Two small vacuum tanks keep a sheet lifter's cups gripping if the air supply fails. Each is a steel tube closed at both ends, and this part is the closure. It also ties the tank to the flat strap by which it is screwed to the machine.

Measured from the tank's axis:
- Tube: 139.7 mm outside, 3 mm wall, cut square.
- Strap: 40 mm wide, its near face 76 mm from the axis, running past both ends of the tube.
- A G1/4 hose elbow with 7 mm of thread screws in on the axis.
- Load: 85% vacuum inside, about 1.2 kN on each end, and half the tank's weight, some 30 N.
- The tank must be vacuum-tight, and it is coated after joining.
- 240 a year.

Closing the tube, taking the fitting and reaching the strap can all be done by one flat piece. It is laser cut from 8 mm S235 and welded to both neighbours.

The disc is 138 mm across. It covers the tube's wall and leaves a step of 0.85 mm for the weld, all round but at the tab. A tab 30 mm wide runs out to 76 mm from the axis and meets the strap, with 5 mm of strap showing on each side for its weld. No separate bracket is needed. The tab crosses the tube's edge, so there the tank's seam runs on underneath, in the corner between tab and tube. The cap is welded to the tube all round before the strap goes on, since the strap leaves only 6 mm of room there.

The thickness comes from the thread: 8 mm takes the elbow's whole 7 mm without a welded boss. For the vacuum it is ample. The stress at the middle of a plain disc is 1.24 × 0.085 × 66.9²/8² = 7 MPa, and the hole there about doubles it. The G1/4 hole is tapped after cutting.

The model, in CadQuery:

```python
"""Tank cap."""

import cadquery as cq

HEAD_BACK = 200
WALL_T = 10
BACK_V = HEAD_BACK - WALL_T
RIB_T = 8
G14 = 13.16
TANK_V = 106
TANK_CAP_D = 138
STRAP_W = 40
TANK_TAB = BACK_V - RIB_T - TANK_V

cap = (
    cq.Workplane("XY")
    .circle(TANK_CAP_D / 2)
    .extrude(RIB_T)
    .union(
        cq.Workplane("XY")
        .box(STRAP_W - 10, TANK_TAB, RIB_T, centered=(True, False, False))
    )
    .cut(cq.Workplane("XY").circle(G14 / 2).extrude(RIB_T))  # tapped G1/4
)

result = cap
```
